- Front jaw of a 150 mm bench vise, with the slide that guides it. A screw pulls it shut.
- Datum: back of the jaw plate (x = 0, rearwards positive) and the screw's axis (height 0).
- Plate: 150 x 17.5 x 9 mm, top at height 87; two M6 screws 70 mm apart, 9 mm deep.
- Guide: 50.3 wide, from -27 to 27.3 high, upper corners rounded 1.5 mm. At full opening it starts at x = 128 and must hold at least 100 mm of slide.
- On its floor: a rib 30 wide and 10 high, with a nut 29 mm across at height 0.
- Screw: 18 mm shank, tip at x = 225; 26 mm head, shoulder at x = -49, on a washer 26 x 19 x 1.5. A 30 mm washer and spring follow inside.
- At least 50 mm free depth below the plate's top.
- Grip: up to 8 kN, 78 mm above the screw.
- 5,000 a year; filings and oil.

The slide must straddle a rib and a nut, so it is an inverted U, open below and behind. Its channel is 34 mm wide and roofs the screw against filings. The cheeks are 48 mm across, so the walls are 7 mm; the top is 8 mm. Gripping bends it with 8 x 78.25 = 626 N m, which puts about 45 MPa of tension in the top. Grey iron carries that, and sand casting with a core makes the shape.

At 230 mm long it leaves 102 mm in the guide at full opening and covers the screw's tip. On the slide, only the top, the underside and a 12 mm band on each side are milled; the band is 50 mm wide, for 0.3 mm of play. Chamfers clear the guide's round corners.

The front wall is 17 mm thick, with a 27 mm recess for washer and head. Above, the head flares out to the plate's bar, hollowed at the throat, which leaves 58 to 60 mm free.

The model, in FreeCAD:

```python
"""Moving jaw. x = 0 is the back of the jaw plate; heights are from the bench, 65 mm below the screw's axis."""

import FreeCAD as App
import Part
from FreeCAD import Vector
from math import cos, radians, sin, sqrt, tan

DRAFT, STOCK = 1.2, 2  # the casting is parted on its middle plane
CAST_R, EDGE_R = 3, 1.5
SLIDE_BOTTOM = 38
AXIS = 65
SLIDE_TOP = 92
BAR_BOTTOM = 126.5
BAR_TOP = 150.5
PLATE_TOP = 152
JAW_W = 150
BAR_W = 149
BAR_T = 15
LEDGE = 4
PLATE_H = 17.5
PLATE_T = 9
JAW_SCREW = 6
JAW_SCREW_PITCH = 70
JAW_TAP_DEPTH = 10.5
JAW_DRILL = 5
JAW_DRILL_DEPTH = 12
HORN_W, HORN_BACK, HORN_TOP, HORN_END, HORN_SLOPE, HORN_TILT, COVE_R, FLARE_R = 147, 12, 148, 132, 21, 11, 18, 5
LEDGE_TOP = PLATE_TOP - PLATE_H
JAW_SCREW_Z = PLATE_TOP - PLATE_H / 2
NOSE, SLIDE_END, SLIDE_W, CHEEK_W, BAND_H, BAND_START = -51, 230, 50, 48, 12, 15
SLIDE_CHAMFER, CHAMFER_START = 1.5, 20  # clears the guide's round corners and leads the slide in
BROW, BROW_R, FLARE_START, THROAT = 100, 60, -47, -8
BEAD_Z, BEAD_R, BEAD_OUT, BEAD_END_R, THRUST_D, THRUST_DEPTH = 95.5, 4.5, 1, 3, 27, 2
CHANNEL_W, CHANNEL_TOP, CHANNEL_R, NOSE_WALL, NOSE_HOLE = 34, 84, 12, 17, 18.5
THRUST_WASHER_T = 1.5
THRUST = NOSE + THRUST_DEPTH
JAW_SCREW_PLACES = [-JAW_SCREW_PITCH / 2, JAW_SCREW_PITCH / 2]
LEAN = tan(radians(DRAFT))


def polygon_face(points):
    """A flat face inside a closed polygon."""
    return Part.Face(Part.makePolygon(points + points[:1]))


def nearest_edge(shape, point):
    """The edge whose centre is nearest to the point."""
    return min(shape.Edges, key=lambda e: e.CenterOfMass.distanceToPoint(point))


def near_end_edges(shape):
    """The edges around the end face on the near side."""
    return min(shape.Faces, key=lambda f: f.CenterOfMass.y).Edges


def drafted(x0, x1, z0, z1, width, corner=0):
    """A side rectangle drawn from the middle plane to the near side, with draft and rounded corners."""
    depth = width / 2
    lean = LEAN * depth
    left, right, low, high = x0 + corner, x1 - corner, z0 + corner, z1 - corner
    level = polygon_face(
        [
            Vector(x0, 0, low),
            Vector(x1, 0, low),
            Vector(x1 - lean, -depth, low),
            Vector(x0 + lean, -depth, low),
        ]
    ).extrude(Vector(0, 0, high - low))
    upright = polygon_face(
        [
            Vector(left, 0, z0),
            Vector(left, 0, z1),
            Vector(left, -depth, z1 - lean),
            Vector(left, -depth, z0 + lean),
        ]
    ).extrude(Vector(right - left, 0, 0))
    if not corner:
        return level.common(upright)

    corners = [
        drafted_round(x, z, corner, width, 90).rotated(Vector(x, 0, z), Vector(0, 1, 0), 90 * i)
        for i, (x, z) in enumerate([(right, low), (left, low), (left, high), (right, high)])
    ]
    return level.multiFuse([upright] + corners).removeSplitter()


def drafted_round(x, z, r, width, angle=360):
    """A side circle drawn from the middle plane to the near side, with draft."""
    depth = width / 2
    return polygon_face(
        [
            Vector(x, 0, z),
            Vector(x + r, 0, z),
            Vector(x + r - LEAN * depth, -depth, z),
            Vector(x, -depth, z),
        ]
    ).revolve(Vector(x, 0, z), Vector(0, 1, 0), angle)


def side_slab():
    """The near half of the jaw's side outline at full width: slide, nose, brow and throat."""
    bottom, top = SLIDE_BOTTOM - STOCK, SLIDE_TOP + STOCK
    depth = JAW_W / 2
    throat_r = (BAR_BOTTOM + 1 - top) / 2
    throat_x, throat_z = THROAT + throat_r, top + throat_r
    wide = throat_r + LEAN * depth

    # open space in front of the seat
    front = polygon_face(
        [
            Vector(0, 0, throat_z),
            Vector(-LEAN * depth, -depth, throat_z),
            Vector(SLIDE_END + 1, -depth, throat_z),
            Vector(SLIDE_END + 1, 0, throat_z),
        ]
    ).extrude(Vector(0, 0, HORN_TOP))

    # throat: a round end running out level over the slide
    throat = polygon_face(
        [
            Vector(throat_x, 0, throat_z - throat_r),
            Vector(throat_x, 0, throat_z + throat_r),
            Vector(throat_x, -depth, throat_z + wide),
            Vector(throat_x, -depth, throat_z - wide),
        ]
    ).extrude(Vector(SLIDE_END, 0, 0))
    throat_end = polygon_face(
        [
            Vector(throat_x, 0, throat_z),
            Vector(throat_x, 0, throat_z - throat_r),
            Vector(throat_x, -depth, throat_z - wide),
            Vector(throat_x, -depth, throat_z),
        ]
    ).revolve(Vector(throat_x, 0, throat_z), Vector(0, 1, 0), 180)

    # brow: an arc from the nose to the top of the horn
    dx, dz = -HORN_BACK - NOSE, HORN_TOP - BROW
    reach = sqrt(BROW_R**2 / (dx**2 + dz**2) - 0.25)
    brow_x = (NOSE - HORN_BACK) / 2 + dz * reach
    brow_z = (BROW + HORN_TOP) / 2 - dx * reach
    brow = Part.makeBox(STOCK - NOSE, depth, HORN_TOP, Vector(NOSE - STOCK, -depth, top)).cut(
        drafted_round(brow_x, brow_z, BROW_R, JAW_W)
    )

    return (
        drafted(NOSE, SLIDE_END, bottom, HORN_TOP, JAW_W)
        .cut(front)
        .cut(throat.fuse(throat_end).removeSplitter())
        .cut(brow)
        .removeSplitter()
    )


def jaw_half():
    """The near half of the jaw: its side outline flares from the cheeks into a horn that carries the bar."""
    slope = tan(radians(HORN_SLOPE))
    root = HORN_END - (HORN_W - CHEEK_W) / 2 * slope
    cheek, end = CHEEK_W / 2, SLIDE_END + 0.5
    plan = polygon_face(
        [
            Vector(-end, cheek, 0),
            Vector(-end, -cheek, 0),
            Vector(FLARE_START, -cheek, 0),
            Vector(-HORN_BACK, -HORN_W / 2, 0),
            Vector(0, -HORN_W / 2, 0),
            Vector(0, -cheek, 0),
            Vector(end, -cheek, 0),
            Vector(end, cheek, 0),
        ]
    ).extrude(Vector(0, 0, PLATE_TOP))
    plan = plan.makeFillet(FLARE_R, [nearest_edge(plan, Vector(FLARE_START, -cheek, PLATE_TOP / 2))])
    half = side_slab().common(plan).removeSplitter()

    crown = max((f for f in half.Faces if isinstance(f.Surface, Part.Cone)), key=lambda f: f.Area)
    rims = [
        e
        for e in crown.Edges
        if 1 - HORN_W / 2 < e.CenterOfMass.y < -1
        and abs(e.valueAt(e.FirstParameter).x - e.valueAt(e.LastParameter).x) > 1
    ]
    half = half.makeFillet(EDGE_R, rims)

    tilt = radians(HORN_TILT)
    along = Vector(cos(tilt), 0, -sin(tilt))
    up = Vector(sin(tilt), 0, cos(tilt))
    start = Vector(-HORN_BACK, 0, root) - along * JAW_W
    under = polygon_face(
        [
            start + Vector(0, y, 0) + up * h
            for y, h in [
                (-cheek, 0),
                (-JAW_W, (JAW_W - cheek) * slope),
                (-JAW_W, -JAW_W),
                (-cheek, -JAW_W),
            ]
        ]
    ).extrude(along * (2 * JAW_W))
    under = under.makeFillet(COVE_R, [nearest_edge(under, Vector(-HORN_BACK, -cheek, root))])
    bar = drafted(-BAR_T, LEDGE + 1, BAR_BOTTOM - 1, PLATE_TOP + STOCK, BAR_W, CAST_R)
    bar = bar.makeFillet(1, near_end_edges(bar))
    return half.cut(under).removeSplitter().fuse(bar).removeSplitter()


def plate_seat():
    """What is machined off the jaw's bar: the top, the step for the plate, and two tapped holes."""
    top = Part.makeBox(4 * BAR_T, JAW_W, 2 * STOCK, Vector(-2 * BAR_T, -JAW_W / 2, BAR_TOP))
    step = Part.makeBox(PLATE_T, JAW_W, PLATE_H, Vector(0, -JAW_W / 2, LEDGE_TOP))
    holes = []
    for y in JAW_SCREW_PLACES:
        place = Vector(0, y, JAW_SCREW_Z)
        holes.append(Part.makeCylinder(JAW_SCREW / 2, JAW_TAP_DEPTH, place, Vector(-1, 0, 0)))
        holes.append(Part.makeCylinder(JAW_DRILL / 2, JAW_DRILL_DEPTH, place, Vector(-1, 0, 0)))
    return top.multiFuse([step] + holes).removeSplitter()


def jaw_casting():
    """The moving jaw as cast, solid where the core goes."""
    bead = drafted_round(NOSE - BEAD_OUT, BEAD_Z, BEAD_R, CHEEK_W)
    bead = bead.makeFillet(BEAD_END_R, near_end_edges(bead))
    guide_band = drafted(
        BAND_START, SLIDE_END, SLIDE_TOP - BAND_H - 0.5, SLIDE_TOP + STOCK, SLIDE_W + 2 * STOCK
    )
    half = jaw_half().fuse(bead).removeSplitter()
    half = half.makeFillet(EDGE_R, [nearest_edge(half, Vector(NOSE, -CHEEK_W / 2, AXIS))])
    half = half.fuse(guide_band).removeSplitter()
    return half.fuse(half.mirror(Vector(0, 0, 0), Vector(0, 1, 0))).removeSplitter()


def channel(past):
    """The cored room for screw and nut; it runs past the slide's bottom and end."""
    room = Part.makeBox(
        SLIDE_END + past - NOSE - NOSE_WALL,
        CHANNEL_W,
        CHANNEL_TOP - SLIDE_BOTTOM + past,
        Vector(NOSE + NOSE_WALL, -CHANNEL_W / 2, SLIDE_BOTTOM - past),
    )
    top_edges = [
        e for e in room.Edges if e.CenterOfMass.z > CHANNEL_TOP - 0.1 and abs(e.CenterOfMass.y) > 1
    ]
    return room.makeFillet(CHANNEL_R, top_edges)


jaw = jaw_casting().cut(channel(2 * STOCK)).cut(plate_seat()).removeSplitter()

# top and bands of the slide
around = Part.makeBox(
    SLIDE_END, JAW_W, 2 * BAND_H + 2, Vector(BAND_START - 1, -JAW_W / 2, SLIDE_TOP - BAND_H - 1)
)
slide = Part.makeBox(
    SLIDE_END, SLIDE_W, 2 * BAND_H, Vector(BAND_START - 1, -SLIDE_W / 2, SLIDE_TOP - 2 * BAND_H)
)
jaw = jaw.cut(around.cut(slide))

# bottom of the slide
jaw = jaw.cut(
    Part.makeBox(3 * SLIDE_END, JAW_W, 10, Vector(-1.5 * SLIDE_END, -JAW_W / 2, SLIDE_BOTTOM - 10))
).removeSplitter()

end_edges = [
    e
    for e in jaw.Edges
    if abs(e.CenterOfMass.z - SLIDE_TOP) < 0.1 and e.CenterOfMass.x > SLIDE_END - 1
]
jaw = jaw.makeChamfer(SLIDE_CHAMFER, end_edges)
for y in (-SLIDE_W / 2, SLIDE_W / 2):
    jaw = jaw.cut(
        polygon_face(
            [
                Vector(CHAMFER_START, y + SLIDE_CHAMFER, SLIDE_TOP),
                Vector(CHAMFER_START, y, SLIDE_TOP + SLIDE_CHAMFER),
                Vector(CHAMFER_START, y - SLIDE_CHAMFER, SLIDE_TOP),
                Vector(CHAMFER_START, y, SLIDE_TOP - SLIDE_CHAMFER),
            ]
        ).extrude(Vector(SLIDE_END, 0, 0))
    )
for y in (-SLIDE_W / 2 - 1, SLIDE_W / 2 + 1):  # the chamfers run out
    run_out = Part.makeCone(
        0, CAST_R, CAST_R, Vector(CHAMFER_START, y, SLIDE_TOP - SLIDE_CHAMFER - 1), Vector(0, 0, 1)
    )
    jaw = jaw.cut(run_out)

jaw = jaw.cut(
    Part.makeCylinder(THRUST_D / 2, NOSE_WALL, Vector(THRUST + THRUST_WASHER_T, 0, AXIS), Vector(-1, 0, 0))
)
jaw = jaw.cut(Part.makeCylinder(NOSE_HOLE / 2, NOSE_WALL, Vector(THRUST, 0, AXIS), Vector(1, 0, 0)))

result = jaw.removeSplitter()
Part.show(result)
```
